This body joins a welding robot's lower arm to its forearm; 60 a year. Datum: elbow axis along y, x forward, z up; mm.

- It turns between fork faces at y ±59; the fork's root is 115 from the axis. The elbow bends from 10° to 148° off straight, and behind the root the lower arm is 132 thick, growing to 140 at 295 from the axis.
- Elbow reducer, seat at y 24 facing +y: 122 spigot, 145 flange, twelve M6 on 134, reaching in to y −8. Far side: 68 × 15 bearing, y −54 to −39.
- Front, x 232: roll gear case, 108 wide, 140 high, centred at z 106, four M6 on 77 × 104, two 6 mm dowels 84 apart. Its 40 mm square motor reaches 108 back at z 91.
- Top, z 176: feeder plate, four M6 on 156 × 44 round x 30; M12 cable stay at x 190, y −28.
- Cables enter at x −205, M25 left and M20 right. Their plugs, near x −246, need access.
- An M6 wiring clamp hangs from the roof at x 30. Each side takes an M8 lifting eye or cable clamp at x 72, z 78.
- A gauge with two 4 mm pins, 30 apart, zeroes the elbow: one enters the lower arm at y −70, the other this body from behind at y −40, z 0.

Elbow torque peaks at 410 N m, with 10 kg on top. Keep grease off the wiring.

Wires, a motor and a greased reducer share this body, so it is a hollow casting with a closed barrel across it. A356 keeps the weight off the shoulder. It is cast on its side with one core for the hollow and one for the barrel, heat treated, and milled from five sides; the two grease ports are drilled from below, each 35° off upright.

The barrel is 170 mm across and ends at y ±55, 4 mm inside the fork and 30 mm from its root. The reducer's room stops at y −28. A cap seat there and an O-ring corner at the spigot keep the grease in; two M8 ports fill it.

The hollow passes over the barrel with side walls of about 9 mm. A 62 × 92 mm window in the front lets the roll motor in. At the rear, a 54 mm opening gives access to the plugs, and an 88 × 54 mm hatch on the right reaches the wiring further forward. Raised pads on top are milled level for feeder and stay.

The part in build123d (millimetres):

```python
"""Elbow housing."""

import math
from collections import namedtuple
from functools import cache
from build123d import *

Screws = namedtuple("Screws", "points m length")
Turned = namedtuple("Turned", "start outside inside", defaults=[()])  # steps are (diameter, up to z) or (diameter, up to z, end diameter)
Reducer = namedtuple("Reducer", "output body flange front thick length bore rear case_screws output_screws")
Bearing = namedtuple("Bearing", "bore outside width")
ORing = namedtuple("ORing", "bore cord")
Dowels = namedtuple("Dowels", "points d length")


def circle(pcd, count, start=0):
    return tuple(polar(pcd / 2, start + k * 360 / count) for k in range(count))


def polar(r, angle):
    return r * math.cos(math.radians(angle)), r * math.sin(math.radians(angle))


def grid(w, h):
    return tuple((i * w / 2, j * h / 2) for i in (-1, 1) for j in (-1, 1))


N7 = 0.02
CORNER = 1.4
DRAFT = 1.5
SHOULDER_OUT = 160
SHOULDER_UP = 430
LOWER_ARM = 580
FOREARM_REACH = 650
FLANGE_OUT = 100
GAUGE_HOLE, GAUGE_PITCH = (4, 6), 30  # diameter and depth of the reamed holes by which each axis is zeroed
J3_REDUCER = Reducer(100, 122, 145, 16, 16, 64, 26, 8, Screws(circle(134, 12, 15), 6, 30), Screws(circle(66, 6), 10, 30))
ELBOW_BEARING = Bearing(40, 68, 15)
J3_CASE_RING = ORing(122, 1.5)
SCALE_R = 153
SKIRT_R = 154
SKIRT_Z = 200
CHEEK_R = 113
CHANNEL = (-14, 124)
HUB_R = 104
PRONG_R = 76
PRONG_WALL = 70
J3_OUTPUT_Y = 56
LUG_CAP = (62, 7)
HOUSING_ROWS = [(-293, 33, 113, -40, 40, 38), (-262, 30, 128, -48, 48, 46), (-203, 40, 150, -53, 53, 50), (-116, 54, 169, -54, 54, 51), (-29, 46, 176, -54, 54, 51), (58, 25, 177, -54, 54, 50),
                (145, 25, 178, -54, 54, 45), (190, 30, 178, -54, 54, 41), (235, 36, 178, -54, 54, 37)]  # x, z0, z1, y0, y1, corner
HOUSING_ROOM = [(-274, 41, 113, -36, 36, 33), (-250, 41, 124, -42, 42, 38), (-203, 49, 141, -44, 44, 40), (-116, 63, 160, -45, 45, 42), (-29, 56, 163, -45, 45, 40), (58, 35, 163, -45, 45, 39),
                (145, 35, 165, -44, 44, 34), (210, 43, 163, -44, 44, 26)]
TOP_PADS = ((-62, 122, 30), (176, 204, 41))  # under the feeder and under the stay: x0, x1, half width
LUG_R, LUG_SIDE, LUG_ROOM, HOUSING_TOP, TAIL_X, NOSE_X, J4_OUTPUT_X = 85, 55, (112, -28), 176, -290, 232, 310
TAIL_Z = 74
TAIL_WINDOW = 54
TAIL_SCREWS = Screws(circle(66, 4, 45), 4, 12)
NOSE_Z = 106
NOSE_WINDOW = (62, 92)
GEAR_CASE = (108, 140, 36)
GEAR_CASE_SCREWS = Screws(grid(77, 104), 6, 60)
NOSE_DOWELS = Dowels(circle(84, 2), 6, 20)  # both in round holes here; the gear case has a slot for one
HATCH, HATCH_SEAT, HATCH_WINDOW, HATCH_COVER, HATCH_SCREWS = (148, 102), 52, (88, 54), (118, 72), Screws(grid(102, 32), 4, 8)  # on the far side
TAIL_GLAND = (-205, 50, 98)
LUG_PORT_ANGLES, LUG_PLUG = (235, 305), Screws(((0, 0),), 8, 10)  # grease in and out
J5_X = FOREARM_REACH - J4_OUTPUT_X
FOREARM_ROWS = [(-16, -53, 53, -86, 51, 24), (70, -52, 52, -76, 50, 14), (160, -51, 51, -62, 49, 10), (250, -51, 51, -51, 47, 8), (J5_X, -51, 51, -45, 45, 8)]  # x, y0, y1, z0, z1, corner
FORK_R = 48
FORK_INSIDE = 38
FORK_SIDE = 47
WRIST_ROWS = [(-37, -36, 36, -42, 32, 22), (-18, -39, 39, -44, 42, 19), (4, -40, 40, -44, 45, 18), (26, -39, 39, -41, 41, 24), (48, -36.7, 36.7, -37, 37, 33), (70, -36.4, 36.4, -36.5, 36.5, 35)]  # x, y0, y1, z0, z1, corner
TOOL_FLANGE = Turned(-16, [(54, -6), (50, 0)], [(44, -14), (14, -12), (0, -5), (25, 0)])  # ISO 9409-1-40-4-M6
FEEDER_PLATE_X = 30
FEEDER_PLATE_SCREWS = Screws(grid(156, 44), 6, 30)
STAY_FOOT = (190, -28)
STAY_D = 12
WAYS = {"+X": (1, 0, 0), "-X": (-1, 0, 0), "+Y": (0, 1, 0), "-Y": (0, -1, 0), "+Z": (0, 0, 1), "-Z": (0, 0, -1)}
UP, DOWN, CUT = (Align.CENTER, Align.CENTER, Align.MIN), (Align.CENTER, Align.CENTER, Align.MAX), Mode.SUBTRACT
LEAN = math.tan(math.radians(DRAFT))


def face(way, x=0, y=0, z=0):
    """A place on a face that looks that way."""
    return Plane((x, y, z), x_dir=(0, 1, 0) if way[1] == "X" else (1, 0, 0), z_dir=WAYS[way]).location


def lift(z):
    return Pos(0, 0, z)


def spin(angle):
    return Rot(0, 0, angle)


def seats(screws, at):
    return [at * Pos(x, y) for x, y in screws.points]


J3_SEAT = J3_OUTPUT_Y - J3_REDUCER.front - J3_REDUCER.thick
LUG_PORTS = [face("-Y", y=LUG_ROOM[1] + 9) * spin(a) * face("+X", LUG_R) for a in LUG_PORT_ANGLES]
TAIL_AT = face("-X", TAIL_X, 0, TAIL_Z)
SIDES = (("+Y", 1), ("-Y", -1))
HATCH_AT = face("-Y", HATCH[0], -HATCH_SEAT, HATCH[1])
TAIL_GLANDS = [face(way, TAIL_GLAND[0], s * TAIL_GLAND[1], TAIL_GLAND[2]) for way, s in SIDES]
J2_GAUGE_Y, J4_GAUGE_X, J5_GAUGE_Y, J6_GAUGE_X = CHANNEL[1] + 11, 2, (FORK_INSIDE + FORK_SIDE) / 2, FLANGE_OUT - 10
GAUGE_HOLES = {
    "Base": [face("+X", SCALE_R, 0, SKIRT_Z + 10 - GAUGE_PITCH)],
    "Turret": [face("+X", SKIRT_R, 0, SKIRT_Z + 10), face("+X", SHOULDER_OUT + CHEEK_R - J2_GAUGE_Y * LEAN, J2_GAUGE_Y, SHOULDER_UP)],
    "Lower arm": [face("-Z", 0, J2_GAUGE_Y - GAUGE_PITCH, -HUB_R), face("+Z", LOWER_ARM, -PRONG_WALL, PRONG_R)],
    "Elbow housing": [face("-X", 1 - LUG_R, GAUGE_PITCH - PRONG_WALL)],
    "J4 gear case": [face("+X", GEAR_CASE[0] / 2, 0, J4_OUTPUT_X + J4_GAUGE_X - GAUGE_PITCH - NOSE_X)],
    "Forearm": [face("+Y", J4_GAUGE_X, FOREARM_ROWS[0][2]), face("+Z", J5_X, J5_GAUGE_Y, FORK_R)],
    "Wrist body": [face("+Z", 0, J5_GAUGE_Y - GAUGE_PITCH, WRIST_ROWS[2][4]), face("+Z", J6_GAUGE_X - GAUGE_PITCH, 0, WRIST_ROWS[-1][4])],
    "Tool flange": [face("+Y", 0, TOOL_FLANGE.outside[0][0] / 2, J6_GAUGE_X - FLANGE_OUT)],
}
SMALL_PLUG, MID_PLUG, BIG_PLUG = (Screws(((0, 0),), m, length) for m, length in ((5, 5), (8, 8), (12, 10)))
SERVICE_HOLES = {
    "Turret": (BIG_PLUG, 17, [spin(s * 70) * face("+X", SKIRT_R - 1, 0, 228) for _, s in SIDES]),
    "Lower arm": (MID_PLUG, 14, [face("-Z", 405, 55, -66)]),
    "Elbow housing": (MID_PLUG, 14, [face(way, 72, s * 54, 78) for way, s in SIDES]),
    "Forearm": (MID_PLUG, 18, [face("-Z", 3, 0, -84), *(face(way, 30, s * 51, -52) for way, s in SIDES)]),
    "Wrist body": (SMALL_PLUG, 9, [face("+Z", *at) for at in ((8, -14, 44), (32, 0, 39))]),
}
HOUSING_CLAMP = face("-Z", 30, 0, HOUSING_ROOM[4][2] - 1)


def bore(at, d, depth):
    """A hole from that place (or those places) into the face."""
    with Locations(*(at if isinstance(at, list) else [at])):
        Cylinder(d / 2, depth, align=DOWN, mode=CUT)


def spotface(at, d, height):
    """A round seat at that place, cleared of all that stands over it."""
    with Locations(*(at if isinstance(at, list) else [at])):
        Cylinder(d / 2, height, align=UP, mode=CUT)


def block(at, w, h, height, mode=Mode.ADD):
    with Locations(at):
        Box(w, h, height, align=UP, mode=mode)


def lead_in(at, d, size=0.8):
    with Locations(at):
        Cone(d / 2 - 0.2, d / 2 + size, size + 0.2, align=DOWN, mode=CUT)


def ring_corner(at, ring):
    """The lead-in of a pilot, wide enough to squeeze an O-ring against spigot and flange."""
    lead_in(at, ring.bore, CORNER * ring.cord)


def tap(screws, at, depth):
    bore(seats(screws, at), screws.m, depth)


def jig_holes(places, d, depth):
    """Blind reamed holes, which end in the drill's point."""
    for at in places:
        revolved([(0, 1), (0, -depth - 0.3 * d), (d / 2, -depth), (d / 2, 1)], at, CUT)


def gauge_holes(name):
    jig_holes(GAUGE_HOLES[name], *GAUGE_HOLE)


def service_holes(name):
    plug, depth, places = SERVICE_HOLES[name]
    bore([at * lift(2) for at in places], plug.m, depth + 2)


def slab(at, w, h, height, corner, mode=Mode.ADD):
    """A rounded rectangle that stands on the face, or with a negative height goes into it."""
    with BuildSketch(Plane(at)) as outline:
        RectangleRounded(w, h, corner)
    extrude(outline.sketch, height, mode=mode)


def revolved(corners, at=Pos(), mode=Mode.ADD):
    """A body of revolution about z from (r, z) or (r, z, corner radius)."""
    with BuildSketch(Plane(at * Plane.XZ.location)) as half:
        Polygon(*[c[:2] for c in corners], align=None)
        for r, z, corner in (c for c in corners if len(c) > 2):
            fillet(half.vertices().sort_by_distance((r, z, 0))[0], corner)
    revolve(half.sketch, Axis(at.position, Plane(at).z_dir), mode=mode)


def lofted(plane, rows, mode=Mode.ADD, lean=LEAN):
    """A smooth body through rounded sections (place, u0, u1, v0, v1, corner), drafted from the parting at v = 0."""
    sections = []
    for place, u0, u1, v0, v1, corner in rows:
        with BuildSketch(plane.offset(place)) as section:
            if lean:
                Polygon((u1, 0), (u1 - lean * v1, v1), (u0 + lean * v1, v1), (u0, 0), (u0 - lean * v0, v0), (u1 + lean * v0, v0), align=None)
                fillet([v for v in section.vertices() if abs(v.Y) > 1], corner)
            else:
                with Locations(((u0 + u1) / 2, (v0 + v1) / 2)):
                    RectangleRounded(u1 - u0, v1 - v0, corner)
        sections.append(section.sketch.face())
    loft(sections, mode=mode)


ACROSS = Plane((0, 0, 0), x_dir=(0, 0, 1), z_dir=(1, 0, 0))


@cache
def housing_skin():
    with BuildPart() as skin:
        lofted(ACROSS, HOUSING_ROWS)
        for x0, x1, half in TOP_PADS:
            with BuildSketch(Plane.XZ) as pad:
                with Locations(((x0 + x1) / 2, HOUSING_TOP - 12)):
                    RectangleRounded(x1 - x0, 30, 6)
            extrude(pad.sketch, half, both=True, taper=DRAFT)
        revolved([(0, -LUG_SIDE), (LUG_R - 1.5, -LUG_SIDE, 5), (LUG_R, 0), (LUG_R - 1.5, LUG_SIDE, 5), (0, LUG_SIDE)], face("+Y"))
    return skin.part


@cache
def housing_room():
    with BuildPart() as room:
        lofted(ACROSS, HOUSING_ROOM)
        bore(face("+Y", y=60), 2 * LUG_R - 10, 120)
    return room.part


seat, nose, top = face("+Y", y=J3_SEAT), face("+X", NOSE_X, 0, NOSE_Z), Pos(FEEDER_PLATE_X, 0, HOUSING_TOP)
with BuildPart() as housing:
    add(housing_skin())
    add(housing_room(), mode=CUT)
    spotface(face("+Y", y=LUG_ROOM[1]), LUG_ROOM[0], 90)
    spotface(seat, J3_REDUCER.flange + 1, 40)
    bore(seat, J3_REDUCER.body, 34)
    ring_corner(seat, J3_CASE_RING)
    tap(J3_REDUCER.case_screws, seat, 19)
    bore(face("-Y", y=-LUG_SIDE), ELBOW_BEARING.outside - N7, ELBOW_BEARING.width + 1)
    lead_in(face("-Y", y=-LUG_SIDE), ELBOW_BEARING.outside)
    bore(face("-Y", y=-LUG_SIDE), LUG_CAP[0] - 3, 30)
    bore(face("+Y", y=LUG_ROOM[1]), *LUG_CAP)
    bore(LUG_PORTS, LUG_PLUG.m, 15)
    bore(LUG_PORTS, 6.8, 31)
    block(top, 500, 120, 10, CUT)
    for machined in (nose, TAIL_AT):
        block(machined, 120, 160, 10, CUT)
    tap(FEEDER_PLATE_SCREWS, top, 18)
    bore(Pos(*STAY_FOOT, HOUSING_TOP), STAY_D, 20)
    bore(HOUSING_CLAMP * lift(2), 6, 20)
    slab(nose, *NOSE_WINDOW, -24, 11, CUT)
    tap(GEAR_CASE_SCREWS, nose, 17)
    jig_holes(seats(NOSE_DOWELS, nose), NOSE_DOWELS.d, NOSE_DOWELS.length / 2)
    gauge_holes("Elbow housing")
    service_holes("Elbow housing")
    bore(TAIL_AT, TAIL_WINDOW, 20)
    tap(TAIL_SCREWS, TAIL_AT, 12)
    slab(HATCH_AT, HATCH_COVER[0] + 1, HATCH_COVER[1] + 1, 5, 26.5, CUT)
    slab(HATCH_AT, *HATCH_WINDOW, -10, 18, CUT)
    tap(HATCH_SCREWS, HATCH_AT, 10)
    for at, m in zip(TAIL_GLANDS, (25, 20)):
        spotface(at, 38, 5)
        bore(at, m, 10)

result = housing.part
```
